- Carries three track wheels outside a mower's right wall.
- Datum: y from the track's middle (outward positive), x from mid-body (nose negative), z from the floor.
- The wall's outer face is at y -85. Six gussets brace the beam from above, with their feet at z 146 and reaching out to y -33.
- Axles, each held by an M12 bolt: x 26, z 98; x 300, z 110; and one that slides from x -312 to -260 at z 110. The beam's outer bearing face is at y 33.
- Wheels, 20 mm wide: radius 81 mm at front and rear, 69 mm in the middle.
- An inner plate, 4 mm thick and centred at y -35, locates by two 20 mm tabs at x -140 and 110.
- A fork moves with the front wheel, back to x -160.
- Track lugs reach up to z 65 below, and to 45 mm from the end axles.
- Load: 990 N up and 990 N inward, at the floor.
- 1,000 a year; mud and stones.

One bend makes both faces that are needed: a shelf that meets the wall, and an outer face for the axles. I use 4 mm mild steel, laser cut and bent.

The shelf is weakest between the wheels' slots, where 250 mm of its length remain. The axles tie the outer face to the inner plate, so I reckon with 70 N m there. Over 250 × 4² / 6 = 667 mm³ that is 105 MPa, to be tested.

The wheels are taller than the shelf, so they stand up through slots of 28 mm, with 4 mm free on each side. The front slot runs back to x -157 to let the fork through.

The outer face ends at z 76, 11 mm above the lugs, and its ends are round, so that the lugs can pass round them. It has two 13 mm holes and a 13 mm slot for the sliding axle. Two small slots in the shelf take the tabs and set the inner plate's place.

CAD program (CadQuery, mm):

```python
"""Right beam."""

import cadquery as cq

HALF = 304
WALL_T = 4
TRACK_Y = 389
TREAD_H = 29
WHEEL_X, WHEEL_R = 300, 81  # with the drive sprocket above them they fit a track of 32 links of 60 mm
WHEEL_Z = TREAD_H + WHEEL_R
ROLLER_X, ROLLER_R = 26, 69
ROLLER_Z = TREAD_H + ROLLER_R
AXLES = ((-WHEEL_X, WHEEL_Z), (ROLLER_X, ROLLER_Z), (WHEEL_X, WHEEL_Z))
BEAM_W, BEAM_TOP, BEAM_LOW, BEAM_END, BEAM_L, BEAM_SLOT = 74, 146, 76, 330, 280, 28
AXLE_SLOT = 60
CHEEK_TABS, CHEEK_TAB_L = (-140, 110), 20  # of the inner plate: they set its gap to the outer face, and are plug welded flush
BLOCK_X = -151
TAKE_UP = 12


def slab(xs, ys, zs, r):
    """A block between these limits, its upright edges rounded."""
    (x0, x1), (y0, y1), (z0, z1) = xs, ys, zs
    return (
        cq.Workplane("XY", origin=(x0, y0, z0))
        .box(x1 - x0, y1 - y0, z1 - z0, centered=False)
        .edges("|Z")
        .fillet(r)
    )


def beam_face(plane, top):
    """The side of a track beam, with round ends."""
    r = (BEAM_TOP - 2 * WALL_T - 2 - BEAM_LOW) / 2
    middle = BEAM_LOW + r
    ends = plane.center(0, middle).slot2D(2 * BEAM_END, 2 * r).extrude(WALL_T)
    upper = plane.center(0, (middle + top) / 2).rect(2 * BEAM_L, top - middle).extrude(WALL_T)
    return ends.union(upper)


out, bend = BEAM_W / 2, BEAM_TOP - 2 * WALL_T
inner = HALF - TRACK_Y

# bent sheet
part = (
    cq.Workplane("YZ")
    .moveTo(out, bend - 1)
    .lineTo(out, bend)
    .tangentArcPoint((out - 2 * WALL_T, BEAM_TOP), relative=False)
    .lineTo(inner, BEAM_TOP)
    .lineTo(inner, BEAM_TOP - WALL_T)
    .lineTo(out - 2 * WALL_T, BEAM_TOP - WALL_T)
    .tangentArcPoint((out - WALL_T, bend), relative=False)
    .lineTo(out - WALL_T, bend - 1)
    .close()
    .extrude(BEAM_L, both=True)
)

# side, with the axle holes and the take-up slot
face = cq.Workplane("XZ", origin=(0, out, 0))
part = (
    part.union(beam_face(face, bend))
    .cut(face.pushPoints(AXLES[1:]).circle(13 / 2).extrude(WALL_T))
    .cut(
        face.center((AXLE_SLOT - TAKE_UP) / 2 - WHEEL_X, WHEEL_Z)
        .slot2D(AXLE_SLOT + TAKE_UP + 13, 13)
        .extrude(WALL_T)
    )
)

# notches for the tabs of the inner plate
part = part.cut(
    cq.Workplane("XY", origin=(0, 0, BEAM_TOP))
    .pushPoints([(x, WALL_T / 2 - out) for x in CHEEK_TABS])
    .rect(CHEEK_TAB_L + 0.4, WALL_T + 0.3)
    .extrude(-WALL_T)
)

# openings in the top
for xs in ((-BEAM_END, BLOCK_X - 6), (ROLLER_X - 62, ROLLER_X + 62), (WHEEL_X - WHEEL_R - 2, BEAM_END)):
    part = part.cut(slab(xs, (-BEAM_SLOT / 2, BEAM_SLOT / 2), (BEAM_TOP - WALL_T, BEAM_TOP), 4))

result = part
```
